On a magnet rotor, the glass bandage's cut ends must be trapped so that they can't lift at 4,000 rpm. Design the ring that does it, one at each end.

Measured from the core's end face outward, the aluminium end plate below it offers:
- a bandage seat from 2 to 5.5 mm, 47.0 mm across over the wound glass
- a land of 47.05 mm, at full size from 6.1 to 6.7 mm
- a flat end at 7 mm, hollow inside 43 mm

The rotor passes through a 50 mm stator bore and needs 0.5 mm all round. Beyond the plate's end there are 2 mm free. The ring sits in the magnets' end field, and the epoxy is cured hot with it in place. 3,000 a year.

Between the glass at 47 mm and the largest allowed diameter of 49 mm there is 1 mm of wall, so the ring wants a strong material that the magnets ignore. Stainless 303 is both, and turns easily from tube in one chucking.

The 47 mm bore is 0.05 mm smaller than the plate's land. Warming the ring by 0.05 / (47 × 17 × 10⁻⁶), about 63 K, frees the fit, so a little more lets it drop on. In service aluminium grows more than stainless steel, and the grip tightens with heat. The land is narrow, so the epoxy under the ring helps to hold it.

A lip 0.8 mm thick, with a 44 mm bore, stops against the plate's end and sets the position without a gauge. With 5 mm of length the ring then covers the last 2.7 mm of bandage. A 0.3 mm chamfer at the mouth keeps the edge from cutting the glass.

The model, in build123d:

```python
"""Bandage ring. z = 0 is its mouth, 2.8 mm out from the core's end face; z points outward, to the lip."""

from build123d import *

STATOR_BORE = 50
AIR_GAP = 0.5
ROTOR_D = STATOR_BORE - 2 * AIR_GAP
RING_BORE = 47
RING_L = 5
RING_LIP = 0.8
RING_LIP_D = 44


def half_section(points):
    """The face to revolve about z, through (diameter, z) or (diameter, z, corner radius)."""
    with BuildSketch() as section:
        with BuildLine():
            Polyline(*[(p[0] / 2, p[1]) for p in points], close=True)
        make_face()
        for d, z, radius in (p for p in points if len(p) == 3):
            fillet(section.vertices().sort_by_distance((d / 2, z, 0))[0], radius)
    return Plane.XZ * section.sketch.face()


RING_INSIDE = [(RING_BORE + 0.6, 0), (RING_BORE, 0.3), (RING_BORE, RING_L - RING_LIP), (RING_LIP_D, RING_L - RING_LIP), (RING_LIP_D, RING_L)]

with BuildPart() as band:
    revolve(half_section([(ROTOR_D, RING_L), (ROTOR_D, 0), *RING_INSIDE]), Axis.Z)

result = band.part
```
